Eight sprung road wheels carry a tracked robot, each on a short link like this, which reaches forward from its pivot. Sizes are in mm from the pivot's centre.

- Pivot: a 5.9 journal, 2.2 long between two faces about 8 across.
- Wheel bolt: M4, 16 from the pivot, clamped between a nut 7 across flats inside and an 8 mm spacer outside.
- Spring: its 1.2 wire lies on the inner face at 33° to the line of centres, then turns outward through the link, 9.5 from the pivot, on a 2.4 bend. It pushes with up to 17 N.
- Wheel load 4.4 N, at worst 18 N.
- Travel: from 43° below level up to 12°, at the foremost place to 15°. There a toothed disc of 27.3 tip radius turns in the link's plane, its centre 32.2 ahead and 27.3 above.
- 16,000 a year, serving both sides of the car.

A flat link is enough, and at 16,000 a year a compound die pays: outline, holes and slot come from one stroke, so their distances stay true. It is 2 mm 5052-H32, which leaves 0.2 float on the journal, and is anodised against wear in the bore.

The bore is 6.1, the bolt hole 4.2. Both ends are 13 wide. At the top of its travel, the foremost wheel's axle is 35.7 from the disc's centre. Less the tip radius of 27.3 and the end's own 6.5, that leaves 1.9 mm.

The spring passes through a slot 1.6 wide and 4 long, slanted with the wire so that the bend has room. It lies between the two holes, clear of the wheel nut, which therefore bears on solid metal. Turned over, the same link fits the other side.

The part in OpenSCAD (millimetres):

```openscad
// Suspension arm.

$fn = 96;

PLATE = 2;
M4_CLEAR = 4.2;
ARM_LENGTH = 16;
ARM_BORE = 6.1;
ARM_R = 6.5;  // at full bump the first arm's end, behind its wheel, stays clear of the inner sprocket disc's teeth
WIRE = 1.2;
COIL_R = 5.2;
TANG_AT = 9.5;
TANG_BEND = 2.4;
TANG_SLOT = 1.6;
LEG_WAY = -asin(COIL_R / TANG_AT);

module tang_slot() {
    translate([TANG_AT, 0])
        rotate(LEG_WAY)
            hull()
                for (back = [0, TANG_BEND])
                    translate([-back, -(TANG_SLOT - WIRE) / 2])
                        circle(d = TANG_SLOT);
}

module arm() {
    linear_extrude(height = PLATE)
        difference() {
            hull()
                for (x = [0, ARM_LENGTH])
                    translate([x, 0])
                        circle(r = ARM_R);
            tang_slot();
            circle(d = ARM_BORE);
            translate([ARM_LENGTH, 0])
                circle(d = M4_CLEAR);
        }
}

arm();
```
